- Carries twelve suction cups on a robot's flange and feeds them all with vacuum from one inlet.
- Panels are 225 mm square and larger; the cups should spread as wide as that allows. Each has a bellows of Ø23.
- Cup fittings and inlet elbow: G1/8 studs 8 mm long, each sealed by an 8 x 1.5 O-ring. Cups below, elbow on top.
- Datum for the flange: its axis. Four M5 on Ø31.5, a Ø5 pin on the same circle, a Ø20 centring ring standing 4 mm out of the flange.
- Height available between flange and cup fittings: 26 mm.
- Four Ø5 fixing holes right through the frame, on a 157 mm square about the flange's axis.
- Total pull 118 N at -60 kPa.
- The flange screws must stay tight for years.
- Every gram comes off the payload. 200 a year, indoors.

Printing makes frame and air passages in one piece, and in PETG about 0.37 L of material stays under 0.5 kg. No mould is needed for 200 a year.

A 195 mm square ring with four spokes and a Ø80 hub holds eight cups on the rim and four on the diagonals, 203 mm over the bellows. Rails and spokes are 15 × 20 mm. With a quarter of the pull at each corner, a spoke sees about 5 MPa at its port.

The passages are 6 mm wide with 45° roofs, so they need no support. They dip under the inlet, whose thread comes from above. Near each corner they pass a Ø5 fixing hole with 2 mm of wall.

PETG creeps, so four Ø8 hub holes take steel sleeves for the screws. Four pin holes let the frame be turned by quarters. O-ring seats are printed 0.2 mm small and bored, because rings leak on layer lines.

The part in FreeCAD (millimetres):

```python
"""Gripper frame."""

import math
import FreeCAD as App
import Part
from FreeCAD import Vector

G18_DRILL = 8.8
DRILL_POINT = 0.3  # height of a drill's point, in diameters
LEAD_IN = 0.5
FRAME_SIDE, FRAME_T, RAIL_W, HUB_D = 195, 20, 15, 80
WINDOW_R, FRAME_EDGE = 4, 1
PORT_PITCH = (FRAME_SIDE - RAIL_W) / 2
SPOKE_PORT = PORT_PITCH / 2
PORTS = [(x * PORT_PITCH, y * PORT_PITCH) for x in (-1, 0, 1) for y in (-1, 0, 1) if x or y] + [(x * SPOKE_PORT, y * SPOKE_PORT) for x in (-1, 1) for y in (-1, 1)]
INLET = (-PORT_PITCH, -37)
FIXING_PITCH, FIXING_D = 157, 5
DUCT_W, DUCT_FLOOR, DUCT_WALL, DUCT_FORK = 6, 13, 2, 71  # air passages
INLET_FLOOR, INLET_RAMP = 5.5, 28  # the passage dips under the inlet's thread
PORT_LEAD, THROAT_D = 1.4, 3.4  # the tap passes the stud, and the drill the tap, by the lead
GLAND_D, GLAND_DEPTH, GLAND_LEAD_IN, GLAND_STOCK = 10.4, 1.8, 0.5, 0.1  # O-ring seat at each port, bored for 20% squeeze
SPIGOT_DEPTH = 4
SLEEVE_D = 8
STUD_L = 8
TOOL_PCD = 31.5
TOOL_BORE = 20
TOOL_DOWEL = 5
ORIGIN, X, Z = Vector(0, 0, 0), Vector(1, 0, 0), Vector(0, 0, 1)


def circle_of(pcd, count, start=0):
    """Points evenly spaced on a pitch circle."""
    return [at_angle(pcd, start + 360 * k / count) for k in range(count)]


def at_angle(pcd, angle):
    return (pcd / 2 * math.cos(math.radians(angle)), pcd / 2 * math.sin(math.radians(angle)))


def turned(*points):
    """A solid of revolution about z, from (radius, z) points."""
    outline = [Vector(0, r, z) for r, z in points]
    return Part.Face(Part.makePolygon(outline + outline[:1])).revolve(ORIGIN, Z, 360)


def bore(d, depth, lead_in=LEAD_IN):
    """The room of a flat-bottomed bore below z = 0, with its lead-in."""
    return turned((0, 0), (d / 2 + lead_in, 0), (d / 2, -lead_in), (d / 2, -depth), (0, -depth))


def drilled(d, depth, lead_in=LEAD_IN):
    """The room of a blind hole below z = 0, with its lead-in and the drill's point."""
    return turned((0, 0), (d / 2 + lead_in, 0), (d / 2, -lead_in), (d / 2, -depth), (0, -depth - d * DRILL_POINT))


def duct(start, end):
    """A straight air passage with a 45 degree roof, which prints without support. It dips where it passes the inlet."""
    a, b = Vector(*start, DUCT_FLOOR), Vector(*end, DUCT_FLOOR)
    way, half, inlet = (b - a).normalize(), DUCT_W / 2, Vector(*INLET, DUCT_FLOOR)
    dip = [inlet - way * INLET_RAMP, Vector(*INLET, INLET_FLOOR), inlet + way * INLET_RAMP] if a.x == b.x == inlet.x else []
    path = [a - way * half, *dip, b + way * half]
    side = Vector(-way.y, way.x, 0)
    section = [(-half, 0), (half, 0), (half, DUCT_WALL), (0, DUCT_WALL + half), (-half, DUCT_WALL), (-half, 0)]
    pieces = []
    for here, there in zip(path, path[1:]):
        outline = Part.makePolygon([here + side * u + Z * v for u, v in section])
        pieces.append(Part.Face(outline).extrude(there - here))
    if len(pieces) == 1:
        return pieces[0]
    return pieces[0].fuse(pieces[1:]).removeSplitter()


def port():
    """The room of a G1/8 port below z = 0: O-ring seat, socket, and a 45 degree end in the passage."""
    # The port is printed smooth, then bored and tapped, so it stands here with the seat's stock and at the tap's core size
    gland, core, throat, depth = GLAND_D / 2 - GLAND_STOCK, G18_DRILL / 2, THROAT_D / 2, STUD_L + 2 * PORT_LEAD
    end = depth + core - throat
    return turned((0, 0), (gland + GLAND_LEAD_IN, 0), (gland, -GLAND_LEAD_IN), (gland, -GLAND_DEPTH), (core, core - gland - GLAND_DEPTH), (core, -depth), (throat, -end), (0, -end))


def plate(side):
    """A square plate of the frame's thickness, centred on z."""
    return Part.makeBox(side, side, FRAME_T, Vector(-side / 2, -side / 2, 0))


def upright_edges(shape):
    return [e for e in shape.Edges if e.BoundBox.ZLength > FRAME_T / 2]


inside = FRAME_SIDE - 2 * RAIL_W
spoke = Part.makeBox(2 * FRAME_SIDE, RAIL_W, FRAME_T, Vector(-FRAME_SIDE, -RAIL_W / 2, 0))
hub = Part.makeCylinder(HUB_D / 2, FRAME_T).rotated(ORIGIN, Z, 45)  # its seam lies in a spoke
windows = plate(inside).cut([spoke.rotated(ORIGIN, Z, angle) for angle in (45, -45)] + [hub])
windows = windows.makeFillet(WINDOW_R, upright_edges(windows))

frame = plate(FRAME_SIDE)
frame = frame.makeFillet(RAIL_W / 2, upright_edges(frame))
frame = frame.cut(windows)
for x in (-FIXING_PITCH / 2, FIXING_PITCH / 2):
    for y in (-FIXING_PITCH / 2, FIXING_PITCH / 2):
        frame = frame.cut(Part.makeCylinder(FIXING_D / 2, FRAME_T, Vector(x, y, 0)))
frame = frame.makeFillet(FRAME_EDGE, [e for e in frame.Edges if e.BoundBox.ZMin > FRAME_T - FRAME_EDGE / 2])

# Hub, for the ISO 9409-1 flange: four holes for the screws' sleeves, four for its pin, and the seat of the centring ring, all reamed
for point in circle_of(TOOL_PCD, 4, 45):
    frame = frame.cut(bore(SLEEVE_D, FRAME_T).translated(Vector(*point, FRAME_T)))
for point in circle_of(TOOL_PCD, 4):
    frame = frame.cut(bore(TOOL_DOWEL, FRAME_T).translated(Vector(*point, FRAME_T)))
frame = frame.cut(drilled(TOOL_BORE, SPIGOT_DEPTH).translated(Vector(0, 0, FRAME_T)))

# From the inlet a passage runs both ways round the rails, to the last port of each
p = PORT_PITCH
stops = [(p, DUCT_FORK), (p, p), (-p, p), (-p, -p), (p, -p), (p, 0)]
for run in zip(stops, stops[1:]):
    frame = frame.cut(duct(*run))
# At each corner a branch passes the fixing hole into the spoke
for run in (((DUCT_FORK, DUCT_FORK), (p - 1, DUCT_FORK)), ((SPOKE_PORT, SPOKE_PORT), (DUCT_FORK - 2, DUCT_FORK - 2))):
    passage = duct(*run)
    for angle in (0, 90, 180, 270):
        frame = frame.cut(passage.rotated(ORIGIN, Z, angle))

for point in PORTS:
    frame = frame.cut(port().rotated(ORIGIN, X, 180).translated(Vector(*point, 0)))
frame = frame.cut(port().translated(Vector(*INLET, FRAME_T)))

result = frame.removeSplitter()
Part.show(result)
```
